Needed: the upper end of a small helium pressure vessel, through which all of the vessel's connections pass.

- It is welded to a shell 140 mm outside and 130 mm inside.
- A backing ring behind that weld, 129.8 mm across, reaches 8 mm up into the head.
- Three upright round bosses, 22 mm across, are welded through it in one row: one on the axis and one 42 mm to each side.
- Pressure: up to 2.8 MPa, with helium and traces of oil inside.
- Painted outside after welding.
- 3,600 a year.

At 3,600 a year a drawing die is justified, so the head is pressed from a round blank of 5 mm S235 and then pierced. Its wall matches the shell's, and the girth weld joins equal edges.

A flat cover would bend under pressure, whereas a dome mostly stretches. I use a crown radius of 130 mm and a knuckle of 27 mm, which makes the head 46 mm deep. The 10 mm straight rim takes the backing ring's 8 mm.

The 22.2 mm holes give the bosses 0.2 mm of play. The outer ones end 53.1 mm from the axis. On the outer face the crown runs out to 54.3 mm, so they stay on it; on the inner face they cut 0.9 mm into the knuckle.

The crown carries 2.8 × 130/(2 × 5) = 36 MPa. Between two holes only 19.8 of 42 mm is left, which raises it to 77 MPa even if the welded bosses add nothing.

The part in CadQuery (millimetres):

```python
"""Vessel top head."""

import math
import cadquery as cq

HEAD_D, HEAD_T, HEAD_CROWN, HEAD_KNUCKLE, HEAD_STRAIGHT = 140, 5, 130, 27, 10
PORT_PITCH = 42
BOSS_HOLE = 22.2


def dish_depth():
    """From a dished head's rim to its crown, outside."""
    return HEAD_STRAIGHT + HEAD_CROWN - math.sqrt(
        (HEAD_CROWN - HEAD_KNUCKLE) ** 2 - (HEAD_D / 2 - HEAD_KNUCKLE) ** 2
    )


def dome(under):
    """The room inside a dished head, that far under its outer skin: rim on z = 0, crown up."""
    centre = cq.Vector(0, dish_depth() - HEAD_CROWN)
    knuckle = cq.Vector(HEAD_D / 2 - HEAD_KNUCKLE, HEAD_STRAIGHT)
    blend = centre + (knuckle - centre).normalized() * (HEAD_CROWN - under)
    side, crown = HEAD_D / 2 - under, dish_depth() - under
    return (
        cq.Workplane("XZ")
        .moveTo(0, 0)
        .lineTo(side, 0)
        .lineTo(side, HEAD_STRAIGHT)
        .tangentArcPoint((blend.x, blend.y), relative=False)
        .tangentArcPoint((0, crown), relative=False)
        .close()
        .revolve(360, (0, 0, 0), (0, 1, 0))
    )


VESSEL_PORTS = [(k * PORT_PITCH, 0) for k in (-1, 0, 1)]

ports = cq.Workplane("XY").pushPoints(VESSEL_PORTS).circle(BOSS_HOLE / 2).extrude(dish_depth())

result = dome(0).cut(dome(HEAD_T)).cut(ports)
```
